This is the left control surface on the trailing edge of a 1 m flying wing, hung on adhesive tape. Datum: inner end of the hinge line, on the top face; distances along the hinge and square behind it, in mm.

- The hinge line is swept 21.4°. The wing's rear face is 5 high, 1 ahead of the line, with tops flush.
- Across the span there is 396.5 between the inner end and a fin; both ends lie in the line of flight.
- A control horn has two 2.3 mm pegs, centred at (86.8, 18.6) and (75.6, 23.0), that pass right through.
- A second tape must stick to its front edge from below.
- Travel: 25° each way.
- Air load: 0.15 N m about the hinge at 30 m/s.
- Area: at least 13,000 mm².
- It sits behind the balance point, so it must be light.
- 150 a year.

A long thin blade that must be light and stiff suits wood with its grain along the hinge. This one is cedar, tapered, bevelled and cut out on the router in one set-up.

It spans 393 mm, leaving 3.5 mm to the fin, and its 36 mm chord gives 14,100 mm². The thickness falls from 4 mm near the hinge to 1.5 mm at the trailing edge, which keeps weight off the rear.

The front edge is only 1 mm thick, then slopes back at 45° underneath. A square 4 mm edge would come within about 0.2 mm of the wing at 25° down, before any tape. The slope also gives the lower tape a face to stick to.

Peg holes are 2.5 mm, for glue. The horn drives the blade near its inner end, so the outer end could twist about 9° at full load. That is the price of the thin section, and is to be tested.

The model, in build123d:

```python
"""Left elevon."""

import functools
import math
from build123d import *

HINGE_SWEEP = 21.4
HINGE_ROOT_Y = 291  # where the hinge line meets the centreline
HINGE_GAP = 2
NOTCH_X = 102
ELEVON_CHORD, ELEVON_END_X = 37, 495
ELEVON_T, ELEVON_NOSE_T, ELEVON_TAIL_T = 4, 1, 1.5
HORN_X = 170
HORN_Y = 380
PEG_PITCH = 12
PEG_HOLE_D = 2.5
SIDES = (1, -1)  # left, right


def sin(angle):
    return math.sin(math.radians(angle))


def cos(angle):
    return math.cos(math.radians(angle))


def tan(angle):
    return math.tan(math.radians(angle))


def hinge_y(x):
    return HINGE_ROOT_Y + x * tan(HINGE_SWEEP)


HINGE_L = (ELEVON_END_X - NOTCH_X) / cos(HINGE_SWEEP)
ELEVON_W = ELEVON_CHORD * cos(HINGE_SWEEP)  # from the hinge line, square to it
BEVEL_FOOT = HINGE_GAP / 2 + ELEVON_T - ELEVON_NOSE_T


def on_elevon(x, y):
    """A place of the left wing's plan, along and behind the hinge line from the elevon's inner end."""
    dx, dy = x - NOTCH_X, y - hinge_y(NOTCH_X)
    return dx * cos(HINGE_SWEEP) + dy * sin(HINGE_SWEEP), dy * cos(HINGE_SWEEP) - dx * sin(HINGE_SWEEP)


PEG_HOLES = [on_elevon(HORN_X + side * PEG_PITCH / 2, HORN_Y) for side in SIDES]


def swept_strip(start, end, front, back):
    """Corners of a strip along the hinge line whose ends lie in the line of flight."""
    return [(u + n * tan(HINGE_SWEEP), n) for u, n in ((start, front), (end, front), (end, back), (start, back))]


@functools.cache
def make_left_elevon():
    nose = HINGE_GAP / 2
    with BuildPart() as elevon:
        with BuildSketch(Plane.YZ):
            Polygon((nose, 0), (nose, -ELEVON_NOSE_T), (BEVEL_FOOT, -ELEVON_T), (ELEVON_W, -ELEVON_TAIL_T), (ELEVON_W, 0), align=None)
        extrude(amount=HINGE_L + ELEVON_W)
        with BuildSketch():
            Polygon(*swept_strip(0, HINGE_L, 0, ELEVON_W + 1), align=None)
            with Locations(*PEG_HOLES):
                Circle(PEG_HOLE_D / 2, mode=Mode.SUBTRACT)
        extrude(amount=2 * ELEVON_T, both=True, mode=Mode.INTERSECT)
    return elevon.part


result = make_left_elevon()
```
